This is the right-hand side cover of a mobile robot's body: a visible part that gets scuffed but carries nothing. We build 100 robots a year, with little money for tools.

Heights count from the floor, lengths from the axle (203 up), widths from the centre line. The frame's side plate has its outer face at 182 and reaches 237 ahead and 452 up. The hood beside the cover ends at 147. Its front stands 245 ahead, it slopes back at 40 degrees from a knee near 340 up, and its top is at 462.

The bearing housing, 124 across, passes through on the axle line. A mudguard lies on the cover and hides a ring round the axle from radius 150 outward. Four M5 screws at radius 168, at -86, -50, -18 and 20 degrees from the top, rearward positive, hold both. The bumper's top is at 195 and its back 237 ahead. A light strip, 13 wide and 2.5 thick, runs up nose and slope at 165, with its lead at 206 up.

Nothing loads this cover, so looks and tool cost decide. One deep shell in vacuum-formed ABS needs only a simple hollow tool, which also shapes the visible face; an injection mould would never pay at 100 a year. Forming asks for draft, here 1.5 degrees, and for soft edges: 5 mm outside radii and a broad facet along nose and slope. The wall comes out at about 4.2.

The shell lies flat on the side plate and turns inward to 149, which leaves a 2 mm gap to the hood. A small bevel finishes that rim along nose and slope.

The light strip sits in a groove 13 wide and 2 deep, which leaves 2.2 of wall, and a 6 mm hole takes its lead. Formed in the tool, the groove would lock the shell in it, so it is milled when the shell is trimmed. A 300 mm opening clears the hub, and the four screw holes lie just outside it, under the mudguard. At the front the skirt stops at 196, above the bumper; behind it the hem drops to 178.

CAD program (CadQuery, mm):

```python
"""Right cheek."""

import math
import cadquery as cq

CLEAR = {3: 3.4, 4: 4.5, 5: 5.5, 6: 6.6, 8: 9, 10: 11}
HALF = 177  # centre to the inside of a side plate
PLATE = 5
SIDE_X = HALF + PLATE
BULKHEAD_Y = -237
TYRE_R = 203
AXLE_Z = TYRE_R
NOSE_Y, KNEE_Z, KNEE_R, SLOPE, TOP_Z = -251, 339, 40, 40, 463
BROW_Y = NOSE_Y + (TOP_Z - KNEE_Z) / math.tan(math.radians(SLOPE))
NAPE_Y, BACK_SLOPE, BACK_Y = 130, 52, 165
SKIRT_Z, HEM_Z = 196, 178  # lower edges above the bumper, and behind it
CHEEK_IN, CHEEK_WALL, CHEEK_EDGE_R, CHEEK_INSIDE_R, FACET, DRAFT = 149, 4.2, 5, 2, 9, 1.5
CHEEK_X = SIDE_X + CHEEK_WALL
STRIP_X, STRIP_W, STRIP_DEPTH, STRIP_LEAD_Z, STRIP_HOLE, RIM_BEVEL = 165, 13, 2, 206, 6, 2
ARCH_R, ARCH_SCREW_R, ARCH_SCREWS = 150, 168, (-86, -50, -18, 20)  # degrees from the top


def cos(a):
    return math.cos(math.radians(a))


def sin(a):
    return math.sin(math.radians(a))


def tan(a):
    return math.tan(math.radians(a))


ARCH_HOLES = [(ARCH_SCREW_R * sin(a), AXLE_Z + ARCH_SCREW_R * cos(a)) for a in ARCH_SCREWS]


def outline(*corners):
    """A polygon; a third number rounds that corner."""
    if sum(a[0] * b[1] - a[1] * b[0] for a, b in zip(corners, corners[1:] + corners[:1])) < 0:
        corners = corners[::-1]
    shape = cq.Sketch().polygon([c[:2] for c in corners + corners[:1]])
    for c in corners:
        if len(c) > 2 and c[2]:
            corner = cq.selectors.NearestToPointSelector((c[0], c[1], 0))
            shape = shape.reset().vertices(corner).fillet(c[2]).reset()
    return shape


def inset(points, depths):
    """A run of straights, each moved to its right by its own depth."""
    ways = [(cq.Vector(*b[:2]) - cq.Vector(*a[:2])).normalized() for a, b in zip(points, points[1:])]
    rights = [cq.Vector(w.y, -w.x) for w in ways]
    out = [cq.Vector(*points[0][:2]) + rights[0] * depths[0]]
    for p, a, b, da, db in zip(points[1:], rights, rights[1:], depths, depths[1:]):
        det = a.x * b.y - a.y * b.x
        out.append(cq.Vector(p[0] + (da * b.y - db * a.y) / det, p[1] + (db * a.x - da * b.x) / det))
    out.append(cq.Vector(*points[-1][:2]) + rights[-1] * depths[-1])
    return [(v.x, v.y) for v in out]


def block(x0, x1, y0, y1, z0, z1):
    return cq.Workplane(origin=(x0, y0, z0)).box(x1 - x0, y1 - y0, z1 - z0, centered=False)


def loft(*sections):
    """A ruled loft through outlines in y and z, each given with its x."""
    places = [shape.moved(cq.Location((0, 0, x))) for x, shape in sections]
    return cq.Workplane("YZ").placeSketch(*places).loft(ruled=True)


def cheek_line(front=0, rest=0, low=HEM_Z - 20):
    """The cheek's outline in y and z, set in by front along nose and slope, and by rest elsewhere."""
    line = inset(
        [
            (NOSE_Y, low),
            (NOSE_Y, KNEE_Z),
            (BROW_Y, TOP_Z),
            (NAPE_Y, TOP_Z),
            (BACK_Y, TOP_Z - (BACK_Y - NAPE_Y) * tan(BACK_SLOPE)),
            (BACK_Y, low),
        ],
        [front, front, rest, rest, rest],
    )
    line[1] += (KNEE_R - front,)
    return line


def cheek_body(wall=0):
    """The left cheek's solid form, less wall all over; it runs on past the trimmed rim and skirt."""
    r = wall + CHEEK_INSIDE_R if wall else CHEEK_EDGE_R
    facet_x = CHEEK_X - FACET - r * tan(22.5)
    sections = []
    for x, facet in ((CHEEK_IN - 12, 0), (facet_x, 0), (CHEEK_X - r, CHEEK_X - r - facet_x)):
        lean = r + (x - STRIP_X) * tan(DRAFT)
        sections.append((x, outline(*cheek_line(lean + facet, lean, HEM_Z - 10 + lean - r))))
    # the outer skin of a rounded shell around the loft
    skins = loft(*sections).shell(r - wall, kind="arc").val().Shells()
    skin = max(skins, key=lambda s: s.BoundingBox().DiagonalLength)
    return cq.Workplane(obj=cq.Solid.makeSolid(skin))


CHEEK_NOTCH = (
    (NOSE_Y - 15, SKIRT_Z),
    (BULKHEAD_Y + 3, SKIRT_Z, 6.5),
    (BULKHEAD_Y + 3, HEM_Z - 15),
    (NOSE_Y - 15, HEM_Z - 15),
)  # clears the bumper


def make_left_cheek():
    cheek = (
        cheek_body()
        .cut(cheek_body(CHEEK_WALL))
        .intersect(block(CHEEK_IN, CHEEK_X + 1, NOSE_Y - 5, BACK_Y + 5, HEM_Z, TOP_Z + 5))
        .cut(cq.Workplane("YZ").placeSketch(outline(*CHEEK_NOTCH)).extrude(CHEEK_X))
    )

    a, b = cheek_line(-3, -5), cheek_line(STRIP_DEPTH, -5)
    strip = (
        cq.Workplane("YZ", origin=(STRIP_X - STRIP_W / 2, 0, 0))
        .placeSketch(outline(*a[:3], *b[2::-1]))
        .extrude(STRIP_W)
    )
    cheek = cheek.cut(strip)

    bevel = loft(
        *[
            (x, outline(*a[:3], *cheek_line(depth, -5)[2::-1]))
            for x, depth in ((CHEEK_IN - 1, RIM_BEVEL + 1), (CHEEK_IN + RIM_BEVEL + 1, -1))
        ]
    )  # the bevel toward the hood
    cheek = cheek.cut(bevel)

    arch = (
        cq.Workplane("YZ", origin=(CHEEK_X, 0, 0))
        .moveTo(0, AXLE_Z)
        .circle(ARCH_R)
        .pushPoints(ARCH_HOLES)
        .circle(CLEAR[5] / 2)
        .extrude(-CHEEK_WALL - 1)
    )  # hidden by the mudguard
    cheek = cheek.cut(arch)

    lead = (
        cq.Workplane("XZ", origin=(STRIP_X, NOSE_Y, STRIP_LEAD_Z))
        .circle(STRIP_HOLE / 2)
        .extrude(-8)
    )  # the strip's lead
    return cheek.cut(lead)


result = make_left_cheek().mirror("YZ")
```
